This shaft carries a track robot's overhung drive wheel and turns it at 40 rpm. Measured outward from the housing's seat on the hull, two 8 × 22 × 7 mm bearings occupy -26 to -19 and -9 to -2 mm, an 8 mm lip seal 1 to 8 mm, and a V-ring 13 to 16 mm. The wheel hub's 8 mm bore runs from 16 to 36.5 mm and is held by a 3 mm cross pin at 30 mm. Inside, a coupling with an 8 mm bore and a 3.2 mm slot drives a 3 mm pin at -30.5 mm; the motor's own shaft ends at -34 mm. The shaft takes 4 N m and a 220 N landing load at 30 mm, in mud and grit. Two are needed a year.

The landing load settles the strength: 220 N × 32 mm to the outer bearing's face is 7 N m, or 140 MPa in an 8 mm section. Tempered 420 stainless yields at 600 MPa and resists the wet.

The shaft is turned on a centre, with an 11.5 mm collar from -19 to -9 mm. Each bearing is pressed on from its own end until it stops on the collar. The journals are ground to 8.005 mm for that press. The outer land is 7.98 mm, so the wheel hub slides on, and it is hardened where the seal's lip rubs with grit.

The inner tail is only 7.8 mm, loose in the coupling's bore, so the pin passes torque and the coupling does not force the shaft sideways. It stops at -33.5 mm, 0.5 mm short of the motor's shaft. The inner cross hole is 2.98 mm, a press fit for its pin.

The model, in OpenSCAD:

```openscad
// Drive shaft.

$fn = 96;

LEAD = 0.5;  // lead-in chamfer
JOURNAL_PRESS = 0.005;
TRACK_X = 127;
HUB_PIN = [3, 26];
WHEEL_BEARING = [8, 22, 7];  // bearing 608: bore, outside, width
HULL_HALF = 102;
DRIVE_WEB = 5;
BEARING_Z = -2;
BEARING_SPAN = 10;
INNER_BEARING_Z = BEARING_Z - BEARING_SPAN - 2 * WHEEL_BEARING[2];
CROSS_PIN_D = 2.98;
CROSS_PIN_Z = -30.5;
SHAFT_INNER = -33.5;
SHAFT_OUTER = 36;
DRIVE_X = HULL_HALF - DRIVE_WEB;
HUB_PIN_Z = TRACK_X - DRIVE_X;

TAIL_D = WHEEL_BEARING[0] - 0.2;
JOURNAL_D = WHEEL_BEARING[0] + JOURNAL_PRESS;
SEAL_LAND_D = WHEEL_BEARING[0] - 0.02;
COLLAR_D = 11.5;
SHAFT_COLLAR = [INNER_BEARING_Z + WHEEL_BEARING[2], BEARING_Z - WHEEL_BEARING[2]];

// The shaft as turned.
module shaft_blank() {
    rotate_extrude()
        polygon([
            [0, SHAFT_INNER],
            [TAIL_D / 2 - LEAD, SHAFT_INNER],
            [TAIL_D / 2, SHAFT_INNER + LEAD],
            [TAIL_D / 2, INNER_BEARING_Z - 1],
            [JOURNAL_D / 2, INNER_BEARING_Z],
            [JOURNAL_D / 2, SHAFT_COLLAR[0]],
            [COLLAR_D / 2, SHAFT_COLLAR[0]],
            [COLLAR_D / 2, SHAFT_COLLAR[1]],
            [JOURNAL_D / 2, SHAFT_COLLAR[1]],
            [JOURNAL_D / 2, BEARING_Z],
            [SEAL_LAND_D / 2, BEARING_Z + 1],
            [SEAL_LAND_D / 2, SHAFT_OUTER - LEAD],
            [SEAL_LAND_D / 2 - LEAD, SHAFT_OUTER],
            [0, SHAFT_OUTER]
        ]);
}

// A pin hole right across the shaft, along Y.
module pin_hole(d, z) {
    translate([0, 0, z])
        rotate([90, 0, 0])
            cylinder(d = d, h = WHEEL_BEARING[0] + 2, center = true);
}

// The land of the lip seal is hardened.
module drive_shaft() {
    difference() {
        shaft_blank();
        pin_hole(CROSS_PIN_D, CROSS_PIN_Z);
        pin_hole(HUB_PIN[0], HUB_PIN_Z);
    }
}

drive_shaft();
```
